Three electric terminals stand on earthed steel rings inside an ion source. Each needs an insulator that also stops it from turning while M3 nuts are tightened on its lower end.

Heights are from the ring's top face.
- Ring: 3 mm thick, with an oblong hole 5 mm wide and 6.8 mm long.
- Terminal: a 3 mm stud going down, and a hexagonal collar 7 mm across flats and at least 3.5 mm high, its underside at +2 mm.
- Beneath the ring: a ceramic spacer, 2 mm high, with a 5 mm bore. One of the three terminals has 0.2 mm of end play, so its spacer can hang 0.2 mm below the ring.
- No straight line of sight from stud to ring.
- Up to 300 V to earth, with metal vapour about, so a long surface path is wanted.
- Up to 570 °C, vacuum.
- Yearly need: 450.

Heat and voltage together call for alumina. Every form here lies along one axis, so the bush can be pressed and fired without machining.

Torque passes through two keys. On top, a hexagonal recess 7.2 mm across flats and 1.5 mm deep takes the terminal's collar. Below, an oblong neck 4.8 x 6.6 mm, 2.6 mm deep, sits in the ring's hole. Both have 0.2 mm play for shrinkage.

Under the key the neck goes on round, 4.8 mm across, to 4.5 mm below the ring's top. That is 1.5 mm into the spacer, or 1.3 mm at the terminal with end play, so the joint between the two ceramics shows the stud no bare metal. The 3.3 mm bore leaves a 0.75 mm wall.

The floor of the cup is 2 mm thick. Its 11 mm rim, 3.5 mm high, makes the surface path from collar to ring about 5 mm and leaves 1.3 mm of wall at the hexagon's corners.

The part in build123d (millimetres):

```python
"""Short bush."""

from build123d import *

BUSH_NECK = 4.8
BUSH_BORE = 3.3
GAP = 2
SHORT_NECK = 4.5
CUP_D, CUP_DEPTH, CUP_AF, KEY_STRETCH, KEY_H = 11, 1.5, 7.2, 1.8, 2.6  # a hexagon cup and an oblong neck key each terminal
UP = (Align.CENTER, Align.CENTER, Align.MIN)
DOWN = (Align.CENTER, Align.CENTER, Align.MAX)


def hexagon(flats, height):
    with BuildPart() as prism:
        with BuildSketch():
            RegularPolygon(flats / 2, 6, major_radius=False)
        extrude(amount=height)
    return prism.part


with BuildPart() as bush:
    Cylinder(CUP_D / 2, GAP + CUP_DEPTH, align=UP)
    with Locations((0, 0, GAP)):
        add(hexagon(CUP_AF, CUP_DEPTH), mode=Mode.SUBTRACT)
    with BuildSketch():
        SlotCenterToCenter(KEY_STRETCH, BUSH_NECK, rotation=90)
    extrude(amount=-KEY_H)
    Cylinder(BUSH_NECK / 2, SHORT_NECK, align=DOWN)
    Hole(BUSH_BORE / 2)

result = bush.part
```
